- Guides one of two 16 mm rods that pull a hot sealing bar down in a vacuum chamber. It seals the rod's way through the floor and carries the bar's lower stop.
- Datum: the rod's axis and the floor's upper face. The floor has a 26 mm bore 12.2 mm deep, with an O-ring seat round its mouth; a 17 mm hole goes on through. Round them are four blind M4 threads, 9 mm deep, on a 40 mm circle at 45° to the chamber's walls. Air is below, −95 kPa above.
- To be housed: two plain bushes 16 × 18 × 15, a rod seal of 2.5 mm cord, and a wiper 16 × 22 × 3 on top against electrolyte.
- Stop: a 34 mm collar on the rod lands 52 mm above the floor, finely adjustable.
- Load at 8 bar: 5.3 N·m tilting the rod, or 560 N down on the stop.
- Room: a pedestal stands 26 mm from the axis.
- 200 a year.

Both bushes sit in one straight 18 mm H7 bore, so they line up without fitting. Their middles are 41 mm apart. The tilting moment then puts 5,300 / 41 = 129 N on each, or 0.5 MPa over 16 × 15 mm.

- **Material:** turned from 6061 bar, then the flange is drilled and the part anodised.
- **Rod seal:** a gland of 20 mm at the spigot's end squeezes the 2.5 mm cord to 2, or 20%. The floor's shoulder keeps the seal in.
- **Spigot:** 12 mm long. The 0.2 mm left under it lets the flange seat on the floor and close its O-ring.
- **Stop:** the top 18 mm are threaded M28 × 1 for two nuts, one locking the other. One turn shifts the stop by 1 mm.
- **Flange:** 48 mm across, which takes four M4 heads on a 40 mm circle and clears the pedestal by 2 mm.
- **Top:** a 22 mm recess takes the wiper.

The model, in CadQuery:

```python
"""Press guide. Its top is threaded for the stop nuts, down to a relief."""

from math import cos, radians
import cadquery as cq

CLEARANCE = {3: 3.4, 4: 4.5, 5: 5.5, 6: 6.6, 8: 9}
LEAD_IN = 0.5
EDGE = 0.5
ROD_D = 16
ROD_PLAY = 0.04
GUIDE_H = 50
GUIDE_FLANGE_T = 8
GUIDE_SPIGOT_L = 12
GLAND_L = 3
WIPER_W = 3
WIPER_T = 3
PRESS_GUIDE = {"rod": ROD_D, "body": 28, "spigot": 26, "flange": 48, "circle": 40, "cord": 2.5}
STOP_THREAD, STOP_THREAD_L, STOP_RELIEF = (PRESS_GUIDE["body"], 1), 18, 3  # a turn of the stop nuts shifts the stop by 1


def turned(corners):
    """A body of revolution about z, through corners (radius, z)."""
    return cq.Workplane("XZ").polyline(corners).close().revolve(360, (0, 0, 0), (0, 1, 0))


def guide_housing(guide, neck=()):
    """One bore takes both bushes; the rod seal lies in the spigot's end, against the lower bush, and the wiper at the top."""
    bore, gland = guide["rod"] / 2 + 1, guide["rod"] / 2 + 0.8 * guide["cord"]  # H7, for ISO 3547 bushes
    body, flange, spigot, end = guide["body"] / 2, guide["flange"] / 2, (guide["spigot"] - ROD_PLAY) / 2, -GUIDE_SPIGOT_L
    recess, seat = guide["rod"] / 2 + WIPER_W, GUIDE_H - WIPER_T
    housing = turned([
        (bore, end + GLAND_L), (gland, end + GLAND_L), (gland, end + LEAD_IN), (gland + 0.25, end), (spigot - LEAD_IN, end), (spigot, end + LEAD_IN),
        (spigot, 0), (flange, 0), (flange, GUIDE_FLANGE_T - EDGE), (flange - EDGE, GUIDE_FLANGE_T), (body, GUIDE_FLANGE_T), *neck,
        (body, GUIDE_H - EDGE), (body - EDGE, GUIDE_H), (recess + 0.25, GUIDE_H), (recess, GUIDE_H - LEAD_IN), (recess, seat),
        (bore + LEAD_IN, seat), (bore, seat - LEAD_IN),
    ])
    side = guide["circle"] * cos(radians(45))
    screws = cq.Workplane("XY").rarray(side, side, 2, 2).circle(CLEARANCE[4] / 2).extrude(GUIDE_FLANGE_T)
    return housing.cut(screws)


crest, end = STOP_THREAD[0] / 2, GUIDE_H - STOP_THREAD_L
root = crest - 0.8 * STOP_THREAD[1]

result = guide_housing(PRESS_GUIDE, [(crest, end - STOP_RELIEF), (root, end - STOP_RELIEF), (root, end), (crest, end)])
```
